A welding torch swings 10° each way on a 14 mm shaft, and its controller must find the centre after every start. An inductive sensor, 5 mm across with a range of 1.5 mm, looks at the shaft from one side; its tip is 16.5 mm from the axis, and its own axis passes 1.5 mm below the shaft's. From below, a fixed 6 mm pin points at the shaft and ends 11 mm from its axis. The part turns with the shaft, tells the sensor which side of centre it is on, and stops the swing at 12° if the control fails, at up to 6 N m. It has a greased chamber 34 mm across and 14 mm along the shaft. One goes in each of 300 machines a year.

Sensor and stop both need a fixed angle to the shaft, so one piece serves them and can't be set wrongly between them. It must be steel for the sensor to see it; C45 also takes the knocks of the pin.

The rim has a radius of 16 mm, about 0.5 mm from the sensor, and is 8 mm wide. Half of it is cut away down to an 11 mm hub radius. The cut's edge lies on the sensor's axis at mid-swing, so the signal changes close to the centre and shows the side at once.

In the remaining half, a wedge-shaped notch stands over the pin. Its flanks lean 12°, to meet the pin along a line and not on a corner. At about 13.5 mm radius, 6 N m is 440 N. The notch's floor is 9 mm from the axis, 2 mm from the pin's tip. With only 1 mm there, the 1.6 mm radii in the notch's corners would catch the edge of the pin's tip about half a degree before the flanks lie against the pin. The deeper floor still leaves 2 mm of wall round the shaft.

A cross hole of 4 mm takes a spring pin through hub and shaft.

The part in FreeCAD (millimetres):

```python
"""Home vane. Its rim covers the home sensor over one half of the swing, so its edge is the centre. The flanks of its notch meet the stop pin 2 degrees past each end of the weave. Z runs along the shaft from the middle of the vane's width, X points down at the stop pin and Y at the sensor."""

import math
import FreeCAD as App
import Part
from FreeCAD import Vector

VANE_R = 16
VANE_HUB = 11
VANE_T = 8
VANE_FLOOR = 9  # deep enough to keep the notch's corner radii off the edge of the stop pin's tip
WEAVE_STOP = 12
WEAVE_STOP_D = 6
SENSOR_Z = -1.5


def upright(shape, x):
    """The edges along Z at that x, within the hub's width."""
    return [
        e for e in shape.Edges
        if len(e.Vertexes) == 2
        and e.BoundBox.ZLength > VANE_T - 0.01
        and abs(e.CenterOfMass.x - x) < 0.01
        and abs(e.CenterOfMass.y) < VANE_HUB
    ]


flank = lambda x: WEAVE_STOP_D / 2 / math.cos(math.radians(WEAVE_STOP)) + x * math.tan(math.radians(WEAVE_STOP))
base = Vector(0, 0, -VANE_T / 2)

vane = Part.makeCylinder(VANE_R, VANE_T, base)
vane = vane.cut(Part.makeBox(2 * VANE_R - SENSOR_Z, 4 * VANE_R, VANE_T, Vector(-2 * VANE_R, -2 * VANE_R, -VANE_T / 2)))
vane = vane.fuse(Part.makeCylinder(VANE_HUB, VANE_T, base)).removeSplitter()
vane = vane.makeFillet(1.6, upright(vane, -SENSOR_Z))

# the notch, open past the rim
mouth = VANE_R + 1
notch = Part.Face(Part.makePolygon([
    Vector(VANE_FLOOR, flank(VANE_FLOOR), -VANE_T / 2),
    Vector(VANE_FLOOR, -flank(VANE_FLOOR), -VANE_T / 2),
    Vector(mouth, -flank(mouth), -VANE_T / 2),
    Vector(mouth, flank(mouth), -VANE_T / 2),
    Vector(VANE_FLOOR, flank(VANE_FLOOR), -VANE_T / 2),
])).extrude(Vector(0, 0, VANE_T))
notch = notch.makeFillet(1.6, upright(notch, VANE_FLOOR))
vane = vane.cut(notch)

# the shaft's bore, with a chamfer at the mouth
vane = vane.cut(Part.makeCylinder(14.02 / 2, VANE_T, base))
vane = vane.cut(Part.makeCone(14.02 / 2, 14.02 / 2 + 0.4, 0.4, Vector(0, 0, VANE_T / 2 - 0.4)))

# the cross hole, through both walls of the hub
vane = vane.cut(Part.makeCylinder(4 / 2, 2 * VANE_R, Vector(-VANE_R, 0, 0), Vector(1, 0, 0)))

result = vane
Part.show(result)
```
